A motor controller sits in a closed bay and is fed by one plug on an 8 mm round cable. Design the boot behind that plug. It has to shut the cable's entry against water, and give the fitter something to hold when plugging in or out.

The entry is a round hole, 20 mm across and 11 mm long. Datum: its outer face, on the hole's axis, with depth counted into the bay. The plug's back end lies at 6 mm; its body is 15.5 x 8 mm with two corners cut off by 2.4 mm. Outside the datum the cable runs in a tube of 27 mm bore, whose axis is 3.4 mm above the hole's. The tube is fitted after the plug, and comes off before the plug is pulled.

There is vibration, motor heat and damp. 1,800 a year.

The boot seals by being too big for its hole: 21 mm across in 20 mm, so it presses outward on the wall and inward on the cable. It is compression moulded in EPDM, with a pin for the cable's 8 mm bore and a core for the plug.

The sealing body is 10 mm long, so it stays inside the 11 mm hole, and its front edge tapers to enter easily. A pocket 4 mm deep takes the plug's back end and copies its cut corners, so boot and plug turn together. At the pocket's square corners about 1.7 mm of rubber remains, and only 1.0 mm at the tapered front edge.

Outside, a tail 12 mm long and 14 mm across at its root is the grip. It reaches 10.4 mm from the tube's axis, within the 13.5 mm that the bore gives.

The pocket is glued to the plug's back end over its full 4 mm, so that the grip serves for pulling out as well as for plugging in. Pocket and bore are the plug's and the cable's own sizes, without an undercut, so with friction alone a pull on the tail could draw the boot off and leave the plug in its socket. The glue is a heat-resistant cyanoacrylate that suits EPDM and the plug's nylon. The pocket is 44 mm round, which gives 44 x 4 = 176 mm² of glue, and a hard pull of 100 N shears it by only 0.6 MPa; on clean rubber such a bond usually outlasts the rubber. The boot is threaded on the cable first, and glued once the leads are soldered to the plug. From then on the two are replaced together.

The part in CadQuery (millimetres):

```python
"""Cable grommet. The boot of the plug that feeds a controller: it shuts the bay, and its tail is the grip. z points into the bay."""

import cadquery as cq

XT60 = (15.5, 8.2, 8, 7.5, 16)
CABLE_D = 8
GRIP_SQUEEZE = 0.5
MOUNT_NECK_X = -44
ESC_SOCKET_X = -14
LEAD_HOLE_D = 20
BOOT_L = 10
BOOT_GRIP = (14, 12)


def half_section(points):
    """The (radius, height) outline of a round piece."""
    return cq.Workplane("XZ").polyline(points).close()


BOOT_POCKET_Z = ESC_SOCKET_X - XT60[2] - XT60[4] - MOUNT_NECK_X


def keyed(width, height, z, length):
    """The body of an XT plug, with the two cut corners that key it."""
    return (
        cq.Workplane("XY", origin=(0, 0, z))
        .rect(width, height)
        .extrude(length)
        .edges("|Z and >X")
        .chamfer(0.3 * height)
    )


r, tail = LEAD_HOLE_D / 2 + GRIP_SQUEEZE, BOOT_GRIP[0] / 2
grommet = (
    half_section([(CABLE_D / 2, -BOOT_GRIP[1]), (tail - 0.5, -BOOT_GRIP[1]), (tail, 0), (r, 0), (r - 0.1, BOOT_L - 1), (r - 0.8, BOOT_L), (CABLE_D / 2, BOOT_L)])
    .revolve(360, (0, 0, 0), (0, 1, 0))
    .cut(keyed(XT60[0], XT60[1] - 0.2, BOOT_POCKET_Z, BOOT_L))  # glued to the plug's back end
)

result = grommet
```
